- Carries a 3.5 L dust bag into a robot's suction chamber, and out again when full.
- Datum: centre of the chamber's window, 178 x 114 mm with corners of 8 mm radius, in a wall that leans 3 degrees, outward at the top. From its outer face the chamber is 212 mm deep.
- Two rails support the drawer 55 mm below the centre, from 77 mm outward. Their fences stand 87.7 mm out.
- The filter's top is 74 mm below.
- At the far end a 40 mm spigot enters the bag, 7.6 mm above the centre. A holder for the bag's card goes there: four 2.2 mm screws, ±42 and ±22 mm from the spigot's axis.
- At the near end a door and its handle, parallel to the leaning wall and 3.2 mm off it: two M4 screws, 96 mm apart, at the centre's height.
- All the air passes through the bag's skin. The hose has a 38 mm bore.
- Up to 5 kg of grit. 200 a year.

A full bag swells, and would jam in the window or lie on the filter. The drawer therefore holds it to size at floor, sides, ends and top: 174 x 110 mm outside, 2 mm clear of the window's straight edges and 0.8 mm clear in its rounded corners. Its floor stays 19 mm above the filter.

It is laser-cut from 1.5 mm aluminium sheet and bent up on four sides: first the lips along the sides' tops, then the ends, then the sides. The top opens, for laying the bag in. Without a lid, a bag that swells more than 2 mm above the drawer would catch on the window's upper edge on its way out. A loose lid therefore slides in over the far end and under the lips, which are 10 mm wide. It is a piece of its own, asked of its designer: flat, of the same sheet, 206 x 168 mm with corners of 5 mm radius, and with 42 holes in its middle, sized and spaced like the floor's. The drawer must not be used without it. It needs no latches: a full bag lifts it against the lips, 3.5 mm below the window's upper edge. Until then it lies lower, behind the far end, and in the chamber the wall beyond keeps it from sliding out. To change the bag, the lid is drawn out by its holes, and the soft bag is worked out between the lips, which stand 154 mm apart. Tumbling takes the burrs off every hole and edge, so that none cuts the bag.

The air needs a way out. Floor, sides and lid have 126 holes of 18 mm, some 32,000 mm² against the hose's 1,134 mm². They stop short of the strips that run on the rails, and of the lips.

The far end has a 48 mm hole, 4 mm clear round the spigot. The near end leans 3 degrees with the wall, so that the door lies flat on it, and it is lower than the far end.

The part in FreeCAD (millimetres):

```python
"""Bag drawer. With its loose lid, a piece of its own, it holds the full bag to a size that passes the window, and 19 off the filter.
The air leaves by floor, sides and lid.

The origin is the robot's, on the ground between its drive wheels; x runs out through the window, and z upward.
The brief's datum, in the outer face of the window's wall, lies at (195.3, 0, 455).
"""

import math
import FreeCAD as App
import Part
from FreeCAD import Vector

X, Y, Z = Vector(1, 0, 0), Vector(0, 1, 0), Vector(0, 0, 1)
SIDES = (-1, 1)  # left, right
CLEAR = {3: 3.4, 4: 4.5, 5: 5.5, 6: 6.6, 10: 11}  # clearance holes by thread
BOX_X = 87
PLATE_Z = 521
PLATE_T = 4
PLATE_TOP = PLATE_Z + PLATE_T
LIP_HOLE = 2.6
TUB_SIZE = (224, 260)
TUB_DRAFT = 3
BAG_WAY = (178, 114)
BAG_WAY_Z = 455
BAG_DOOR_T = 3
DRAWER_X, DRAWER_T, DRAWER_GAP, DRAWER_BACK_TOP = -12, 1.5, 2, 480
DRAWER_HALF, DRAWER_Z = BAG_WAY[0] / 2 - DRAWER_GAP, [BAG_WAY_Z + i * (BAG_WAY[1] / 2 - DRAWER_GAP) for i in SIDES]
VENT_D, VENT_PITCH, VENT_COUNT = 18, 26, (7, 6, 3)  # along, across, up
HANDLE_PITCH = 96
COLLAR_SIZE = (76, 64)
HOLDER_BAR = 8
HOLDER_SCREWS = [(s * (COLLAR_SIZE[0] + HOLDER_BAR) / 2, i * 22) for s in SIDES for i in SIDES]
DRAWER_LIP = 10  # turned in at the top of each side, over the lid's edges
STUD_NUT_H = 3.2
INLET_Z = 462
SPIGOT_D = 40


def outline(points):
    """A closed face through (point, corner radius)."""
    corners = []
    for i, (p, r) in enumerate(points):
        if not r:
            corners.append((p,))
            continue
        before = (points[i - 1][0] - p).normalize()
        after = (points[(i + 1) % len(points)][0] - p).normalize()
        angle = before.getAngle(after) / 2
        run = r / math.tan(angle)
        middle = p + (before + after).normalize() * (r / math.sin(angle) - r)
        corners.append((p + before * run, middle, p + after * run))
    edges = []
    for i, corner in enumerate(corners):
        if len(corner) == 3:
            edges.append(Part.Arc(*corner).toShape())
        edges.append(Part.LineSegment(corner[-1], corners[(i + 1) % len(corners)][0]).toShape())
    return Part.Face(Part.Wire(edges))


def strip(path, t, normal, r=None):
    """Section of a bent sheet: the points run along one face, and the metal lies to their left, seen against the normal."""
    r = r or t
    left = [normal.cross(b - a).normalize() for a, b in zip(path, path[1:])]
    near, far = [(path[0], 0)], [(path[0] + left[0] * t, 0)]
    for corner, before, after in zip(path[1:], left, left[1:]):
        inward = before.cross(after).dot(normal) > 0
        near.append((corner, r + t if inward else r))
        far.append((corner + (before + after) * (t / (1 + before.dot(after))), r if inward else r + t))
    return outline(near + [(path[-1], 0), (path[-1] + left[-1] * t, 0)] + far[::-1])


def pierce(points, way, d, reach=6):
    """Cutters for holes through a wall, along way."""
    return [Part.makeCylinder(d / 2, 2 * reach, p - way * reach, way) for p in points]


def spread(count):
    """Vent positions in a row, about its middle."""
    return [(i - (count - 1) / 2) * VENT_PITCH for i in range(count)]


TUB_LEAN = math.tan(math.radians(TUB_DRAFT))
INLET = Vector(BOX_X - TUB_SIZE[0] / 2 + (PLATE_TOP - INLET_Z) * TUB_LEAN, 0, INLET_Z)
BAG_DOOR = Vector(BOX_X + TUB_SIZE[0] / 2 - (PLATE_TOP - BAG_WAY_Z) * TUB_LEAN, 0, BAG_WAY_Z)
DOOR_WAY = Vector(math.cos(math.radians(TUB_DRAFT)), 0, -math.sin(math.radians(TUB_DRAFT)))  # square to the leaning wall
HANDLE = BAG_DOOR + DOOR_WAY * (STUD_NUT_H + BAG_DOOR_T)
HANDLE_FEET = [Vector(0, s * HANDLE_PITCH / 2, 0) for s in SIDES]
HANDLE_SCREWS = [HANDLE + p - DOOR_WAY * (BAG_DOOR_T + DRAWER_T) for p in HANDLE_FEET]
COLLAR = Vector(DRAWER_X + DRAWER_T, 0, INLET_Z + (DRAWER_X + DRAWER_T - INLET.x) * TUB_LEAN)  # in the drawer

(low, top), half, t = DRAWER_Z, DRAWER_HALF, DRAWER_T
door = HANDLE - DOOR_WAY * BAG_DOOR_T
back = lambda z: door.x + (z - door.z) * TUB_LEAN
x0, x1 = DRAWER_X + 3 * t, back(low) - 3 * t

sides = strip([Vector(x0, y, z) for y, z in [
    (DRAWER_LIP - half, top), (-half, top), (-half, low), (half, low), (half, top), (half - DRAWER_LIP, top)]], t, X)
sides = sides.extrude(X * (x1 - x0))

# The far end stops lower than the lips, so that the lid slides in over it
width = half - 3 * t
ends = strip([Vector(x, -width, z) for x, z in [
    (DRAWER_X, top - 3 * t), (DRAWER_X, low), (back(low), low), (back(DRAWER_BACK_TOP), DRAWER_BACK_TOP)]], t, Y * -1)
ends = ends.extrude(Y * (2 * width))

drawer = sides.fuse(ends).removeSplitter()

along, across, up = [spread(count) for count in VENT_COUNT]
middle = (x0 + x1) / 2
holes = pierce([Vector(middle + u, v, low) for u in along for v in across], Z, VENT_D, 2 * t)
holes += pierce([Vector(middle + u, 0, BAG_WAY_Z + v) for u in along for v in up], Y, VENT_D, BAG_WAY[0] / 2)
holes += pierce([COLLAR], X, SPIGOT_D + 8)
holes += pierce([COLLAR + Vector(0, *p) for p in HOLDER_SCREWS], X, LIP_HOLE)
holes += pierce(HANDLE_SCREWS, DOOR_WAY, CLEAR[4])

result = drawer.cut(holes)
Part.show(result)
```
